A shaker's spindle needs a small balance weight at its lower end, under the motor. It must give 1.45 kg mm of unbalance, within 3%, towards the crank pin's side, with its middle 4 mm above the spindle's end. At 3,000 rpm that pulls with 143 N.

The spindle's tail is 7.98 mm in diameter. It has a dimple for an M4 set screw, 4 mm above the end and on the crank pin's side, whose flat floor lies 2.5 mm from the axis. The weight goes on from below, and the screw is then driven from the side.

Free room is a disc 90 mm across, from 1.5 below the spindle's end to 9 above it. Indoor air, 2,000 a year.

Steel packs the unbalance into a flat room, and a half-disc puts most of it far from the axis. With 8 mm plate and a 33.5 mm radius, the half-disc less the light side of its boss gives 23,900 mm³ × 8 mm × 7.85e-6 = 1.50 kg mm. The screw's passage takes away 0.06, which leaves 1.44.

The outline is cut by laser. The 8 mm bore is reamed afterwards, since it has to fit the spindle closely. A boss of 12 mm radius closes round the light side.

The set screw must come from the heavy side, where the dimple is. A 4.5 mm passage leads through the half-disc to the boss, and only the last 8 mm is threaded M4. This direction helps: the weight's pull presses the far wall of the bore against the spindle, so the thread doesn't carry it. The corners between boss and half-disc have a 3 mm radius.

CAD program (FreeCAD, mm):

```python
"""Trim weight."""

import math

import FreeCAD as App
import Part
from FreeCAD import Vector

M4_HOLE = 4.5
BEARING = (8, 22, 7)
TRIM_R = 33.5
TRIM_BOSS = 12
TRIM_T = 8


def weight_plan(r, boss, fillet=3):
    def arc(x, y, radius, start, end):
        circle = Part.Circle(Vector(x, y, 0), Vector(0, 0, 1), radius)
        return Part.Arc(circle, start, end).toShape()

    # Fillet centres, seen from the origin
    a = math.asin(fillet / (r - fillet))
    b = math.asin(fillet / (boss + fillet))
    xa = (r - fillet) * math.cos(a)
    xb = (boss + fillet) * math.cos(b)

    return Part.Face(Part.Wire([
        arc(0, 0, r, a, math.pi - a),
        arc(-xa, fillet, fillet, math.pi - a, 1.5 * math.pi),
        Part.makeLine(Vector(-xa, 0, 0), Vector(-xb, 0, 0)),
        arc(-xb, -fillet, fillet, b, math.pi / 2),
        arc(0, 0, boss, math.pi + b, 2 * math.pi - b),
        arc(xb, -fillet, fillet, math.pi / 2, math.pi - b),
        Part.makeLine(Vector(xb, 0, 0), Vector(xa, 0, 0)),
        arc(xa, fillet, fillet, -math.pi / 2, a),
    ]))


weight = weight_plan(TRIM_R, TRIM_BOSS).extrude(Vector(0, 0, TRIM_T))
weight = weight.cut(Part.makeCylinder(BEARING[0] / 2, TRIM_T + 2, Vector(0, 0, -1)))

# M4
along_y = Vector(0, 1, 0)
screw = Part.makeCylinder(2, TRIM_R, Vector(0, 0, TRIM_T / 2), along_y)
counterbore = Part.makeCylinder(
    M4_HOLE / 2, TRIM_R - TRIM_BOSS + 1, Vector(0, TRIM_BOSS, TRIM_T / 2), along_y
)
weight = weight.cut(screw).cut(counterbore)

result = weight
Part.show(result)
```
